Two folding blades swing on pins in the hub of a small propeller. This part closes the pins so that the blades stay on, and comes off when a blade is changed.

Datum: top of the hub's centre post, on the rotor axis; mm.

- Centre post: 3.6 diameter, with a pilot for a 1.4 x 4 screw that needs at least 2.8 of thread. The screw's head is 2.7 across and 1.2 high.
- Pins: 2.0 diameter, 5 either side of the axis, standing 0.5 above the datum.
- Blade roots: their tops lie 0.1 below the datum, flat for 3.5 round each pin; beyond that the blades rise.
- Each blade pulls outward with about 10 N at 9,200 rpm.
- Nothing, screw included, above 2.5.
- It is struck in crashes.
- 1.2 million a year.

Height decides the section. A 1.5 mm plate with the screw's head on top would reach 2.7 mm, over the limit. I sink the head 0.6 mm in a 3.1 mm recess, which brings it to 2.1 mm. That leaves 0.9 mm under the head and 3.1 mm of screw in the post.

In plan the cap is an oblong with round ends, 15.6 x 6.8 mm. It reaches 2.8 mm past each pin, so it covers the flat root and stops before the blade rises.

Each pin enters a blind pocket, 2.2 mm wide and 0.6 mm deep, with a lead-in. The two pockets stop the cap turning, and they catch the pins if the blades' pull bends them by more than 0.1 mm.

PA6 suits a thin part that gets knocked, and injection moulding suits the quantity. The upper edges are rounded by 0.5 mm, which also takes the sharpness off a spinning part.

The model, in CadQuery:

```python
"""Hub cap. Its underside rests on the centre post's top, the brief's datum, which is z = 12.5 here; +z is up."""

import cadquery as cq

PLAY = 0.1  # a side, between a pin and its pocket
SCREW_HOLE = 1.6
SCREW_RECESS = 3.1
HUB_L = 15.6
HUB_W = 6.8
CAP_Z = 12.5
CAP_H = 1.5
CAP_RECESS = 0.6
BLADE_PIVOT = 5
BLADE_PIN = 2


def bore(d, mouth, floor, lead):
    """A straight seat or pilot hole with a lead-in at its mouth."""
    return (
        cq.Workplane("XZ")
        .polyline([(0, mouth), (d / 2 + lead, mouth), (d / 2, mouth + lead), (d / 2, floor), (0, floor)])
        .close()
        .revolve(360, (0, 0), (0, 1))
    )


cap = (
    cq.Workplane("XY", origin=(0, 0, CAP_Z))
    .slot2D(HUB_L, HUB_W)
    .extrude(CAP_H)
    .faces(">Z")
    .edges()
    .fillet(0.5)
    .faces(">Z")
    .workplane(origin=(0, 0, CAP_Z + CAP_H))
    .cboreHole(SCREW_HOLE, SCREW_RECESS, CAP_RECESS)
)

pocket = bore(BLADE_PIN + 2 * PLAY, CAP_Z, CAP_Z + 0.6, 0.2)
for x in (BLADE_PIVOT, -BLADE_PIVOT):
    cap = cap.cut(pocket.translate((x, 0, 0)))

result = cap
```
